Front bumper of a round robot vacuum, 3.5 kg at 0.3 m/s. Origin: robot's centre at floor level; y forward, z up, mm.

- Motion: 4 straight back; side knocks must not unhook it.
- Body behind it: radius 170, height 85. Its side walls end on lines from (±170, -8), running inward and forward at 32 degrees.
- Top shell: a ledge at z 81.2, and inside it a step of radius 144.5.
- Chassis guides: a slot each side, x 152 to 163.5, for a stop at y 27; beside it a cheek, x 157.7 to 159.7, y 16 to 39.
- Two sprung levers push forward on its inside at x ±58, z 38.5, about 1 N each.
- Sensors look out between z 56 and 70, across x ±150, through a glued pane.
- A separate rim closes it below at z 21, with six 2.2 mm screws at radius 164.5, at 6.5, 39 and 76 degrees from the x axis on both sides.
- 50,000 a year.

A knock carries 0.5 x 3.5 x 0.3² = 0.16 J, which a 3 mm ABS wall takes by flexing. I mould it as a half ring, radius 169.5 at its foot and leaning in by 1 degree, with a top edge rounded by 10.

The travel sets the gaps. The top lip ends at radius 149, 4.5 from the shell's step, and the ends stand 8 ahead of the body's, so half of that gap remains when it is pushed in. At its inner edge the lip's underside clears the ledge by 1.2, and by less further out.

Each stop is 4 wide and carries a toe 2.4 thick that runs forward behind the chassis's cheek with 0.9 of play. A side knock brings toe and cheek together before the stop can leave its slot.

The ring covers no more than half a circle, so the steel that forms its inside above z 31 can be drawn out rearward. Below that, the stops and bosses would catch the steel that lies ahead of them, so there it is drawn out downward, and stops, toes and bosses narrow that way. At x ±150 the window leaves the curved wall at a shallow angle, so I round its outer edge by 0.4 to avoid a feather edge. Six bosses take the rim's screws.

CAD program (FreeCAD, mm):

```python
"""Bumper."""

import FreeCAD as App
import Part
from FreeCAD import Vector
from math import cos, hypot, radians, sin, tan


def polar(radius, angle, about=(0, 0)):
    return (about[0] + radius * cos(radians(angle)), about[1] + radius * sin(radians(angle)))


def both(*angles):
    """Each bearing from +x, and its twin on the left."""
    return [turn for angle in angles for turn in (angle, 180 - angle)]


def lean(height, angle=1.0):
    """How far a drafted face moves over this height."""
    return height * tan(radians(angle))


SHELL_T = 3.0
DRAFT = 1.0
LEAST_DRAFT = 0.6
SHUT_OFF = 3  # degrees that an edge leans where the mould's halves shut on each other
SMALL_PILOT = 1.75
BODY_R, HEIGHT = 170, 85
SPLIT_Y, SPLIT_ANGLE, SPLIT_GAP = -8, 32, 8  # the slanted gap at each end of the bumper
TOP_R = 10
BUMPER_R = 169.5
BUMPER_Z = 21
BUMPER_LIP_R = 149
RIM_SCREW_R, RIM_SCREW_ANGLES, RIM_BOSS_Z = 164.5, both(6.5, 39, 76), 31
RIM_SCREWS = [polar(RIM_SCREW_R, angle) for angle in RIM_SCREW_ANGLES]
STOP_Y = 27
STOP_T = 4
TOE_X = (154.4, 156.8)
TOE_L = 7
WINDOW_X = 150
WINDOW_Z = (56, 70)
WINDOW_EDGE = 0.4


def slab(x0, x1, y0, y1):
    return [(x0, y0), (x1, y0), (x1, y1), (x0, y1)]


def outline(*corners):
    """An upright polygon of (x, z) corners; a third number rounds that corner."""
    points = [Vector(corner[0], 0, corner[1]) for corner in corners]
    bends = []
    for i, corner in enumerate(corners):
        at = points[i]
        if len(corner) == 3:
            radius = corner[2]
            back = (points[i - 1] - at).normalize()
            ahead = (points[(i + 1) % len(points)] - at).normalize()
            half = back.getAngle(ahead) / 2
            inward = (back + ahead).normalize()
            reach = radius / tan(half)
            bends.append((at + back * reach, at + inward * (radius / sin(half) - radius), at + ahead * reach))
        else:
            bends.append((at, None, at))
    edges = []
    for i, (start, middle, end) in enumerate(bends):
        edges.append(Part.LineSegment(bends[i - 1][2], start).toShape())
        if middle:
            edges.append(Part.Arc(start, middle, end).toShape())
    return Part.Face(Part.Wire(edges))


def symmetric(*corners):
    """All corners of an outline from those of one half."""
    return [*corners, *[(-corner[0], *corner[1:]) for corner in reversed(corners)]]


def inset_corners(corners, distance):
    """Moves each side of a counterclockwise polygon inwards."""
    moved = []
    for i, (x, y) in enumerate(corners):
        last, following = corners[i - 1], corners[(i + 1) % len(corners)]
        a = Vector(last[1] - y, x - last[0], 0).normalize()
        b = Vector(y - following[1], following[0] - x, 0).normalize()
        shift = (a + b) * (distance / (1 + a.dot(b)))
        moved.append((x + shift.x, y + shift.y))
    return moved


def taper(corners, start, end, angle=DRAFT):
    """Extrudes a polygon with draft; it narrows on its way from start to end."""
    wires = []
    for z, ring in ((start, corners), (end, inset_corners(corners, lean(abs(end - start), angle)))):
        points = [Vector(x, y, z) for x, y in ring]
        wires.append(Part.makePolygon(points + points[:1]))
    return Part.makeLoft(wires, True, True)


def twins(shape):
    """A shape on the right, and its mirror image on the left."""
    return [shape, shape.mirror(Vector(0, 0, 0), Vector(1, 0, 0))]


def front_zone(shift=0.0):
    """All that lies ahead of the slanted ends of the rear wall."""
    y = lambda x: SPLIT_Y + shift + lean(BODY_R - x, SPLIT_ANGLE)
    return symmetric((138, y(138)), (185, y(185)), (185, 185))


def bumper_r(z, inset=0.0):
    return BUMPER_R - inset - lean(z - BUMPER_Z)


skin = outline(
    (bumper_r(BUMPER_Z, SHELL_T), BUMPER_Z),
    (BUMPER_R, BUMPER_Z),
    (bumper_r(HEIGHT - 1), HEIGHT - 1, TOP_R),
    (BUMPER_LIP_R, HEIGHT),
    (BUMPER_LIP_R, HEIGHT - 2.6),
    (bumper_r(HEIGHT - 4, SHELL_T), HEIGHT - 4, TOP_R - SHELL_T),
)
bumper = skin.revolve(Vector(0, 0, 0), Vector(0, 0, 1), 360)
bumper = bumper.common(taper(front_zone(SPLIT_GAP), BUMPER_Z, 90))

boss_h = RIM_BOSS_Z - BUMPER_Z
bosses = [Part.makeCone(2.7 - lean(boss_h, LEAST_DRAFT), 2.7, boss_h, Vector(x, y, BUMPER_Z)) for x, y in RIM_SCREWS]
# the stops lean as their slots do
stops = twins(taper(slab(TOE_X[0] + 1, 165.5, STOP_Y - STOP_T / 2, STOP_Y + STOP_T / 2), RIM_BOSS_Z, 26, SHUT_OFF))
toes = twins(taper(slab(*TOE_X, STOP_Y - STOP_T / 2 + 0.4, STOP_Y + STOP_T / 2 + TOE_L), RIM_BOSS_Z, 26, LEAST_DRAFT))
bumper = bumper.multiFuse(bosses + stops + toes).removeSplitter()

pilot_r, pilot_h = (SMALL_PILOT + 0.1) / 2, RIM_BOSS_Z - 1.5 - BUMPER_Z
for x, y in RIM_SCREWS:
    bumper = bumper.cut(Part.makeCone(pilot_r, pilot_r - lean(pilot_h, 0.55), pilot_h, Vector(x, y, BUMPER_Z)))

window = outline(*symmetric((-WINDOW_X, WINDOW_Z[0]), (-(WINDOW_X - 2), WINDOW_Z[1], 5)))
window = window.translated(Vector(0, 60, 0)).extrude(Vector(0, 115, 0))
bumper = bumper.cut(window).removeSplitter()
outer_edges = [
    edge for edge in bumper.Edges
    if all(
        hypot(v.X, v.Y) > bumper_r(WINDOW_Z[0], SHELL_T / 2) and WINDOW_Z[0] - 0.1 < v.Z < WINDOW_Z[1] + 0.1
        for v in edge.Vertexes
    )
]
bumper = bumper.makeFillet(WINDOW_EDGE, outer_edges)  # no feather edge where the window runs out of the wall

result = bumper
Part.show(result)
```
